In the ear opening of a headphone cup the wearer looks straight at the loudspeaker's grille. Something must hide it and keep out hair and dust while letting the sound through.

- It lies on a flat ABS baffle. The grille has 19 holes of 4 mm, within 14 mm of the centre.
- One cup also has a flat ring electrode, 35 mm across, let in flush with the baffle. It senses the ear and must be covered too.
- The cushion's wall surrounds the opening: an oval of 61 x 40 mm, with end arcs R15 about y ±15.5 and flanks R41.5.
- The ear must keep its room: no more than 2 mm thick.
- Fitted from the ear side, just before the cushion, with no tools. 100,000 a year.

Open-cell foam passes sound and stops hair, and sheet foam with an adhesive back needs only steel-rule dies. Adhesive over the grille would shut its holes, which reach 28 mm across, so a round window of 32 mm is cut in the adhesive before it is laid on the foam. The screen is 1 mm thick, half of the room allowed, so the ear loses little depth.

A disc over the grille alone would leave the electrode's edge and the bare baffle in view. The screen therefore fills nearly the whole opening. Its outline follows the cushion's wall 1 mm inside it, which makes an oval of 59 x 38 mm. The cushion must pass round it when it is snapped on: the edge of die-cut foam strays by about 0.3 mm and a screen laid by eye on the bare baffle by about 0.5 mm, so with a gap of only 0.1 mm the cushion could land on up to 0.7 mm of the screen's edge. With 1 mm the screen clears the cushion by 0.2 mm at worst, still covers the electrode and leaves only a narrow rim of baffle in view.

It has no holes or tabs. The oval is the same either way round, so it serves both cups. Nothing on the flat baffle guides it, so it must be laid straight and central by eye.

CAD program (OpenSCAD, mm):

```openscad
// Screen. The origin is on the opening's axis, 9 mm behind the baffle's ear side; the ear is towards -z.

$fn = 96;

// the cup's outline, an oval of four arcs, 97 x 76; insets are measured in from it
END_R = 33;
END_Y = 15.5;
FLANK_X = 21.5;
FLANK_R = END_R + norm([FLANK_X, END_Y]);
CUSHION_Z = -9;
OPENING_INSET = 18;
SCREEN_INSET = OPENING_INSET + 1; // room for the die's and the hand's straying, so that the cushion passes round
SCREEN_T = 1;

// points from angle a up to, but not including, angle b
function arc(centre, r, a, b, steps = $fn / 2) = [
    for (i = [0 : steps - 1])
        let (t = a + (b - a) * i / steps)
        centre + r * [cos(t), sin(t)]
];

module oval(inset) {
    joint = atan2(END_Y, FLANK_X);
    end = END_R - inset;
    flank = FLANK_R - inset;
    polygon(concat(
        arc([-FLANK_X, 0], flank, -joint, joint),
        arc([0, END_Y], end, joint, 180 - joint),
        arc([FLANK_X, 0], flank, 180 - joint, 180 + joint),
        arc([0, -END_Y], end, 180 + joint, 360 - joint)
    ));
}

module screen() {
    translate([0, 0, CUSHION_Z - SCREEN_T])
        linear_extrude(SCREEN_T)
            oval(SCREEN_INSET);
}

screen();
```
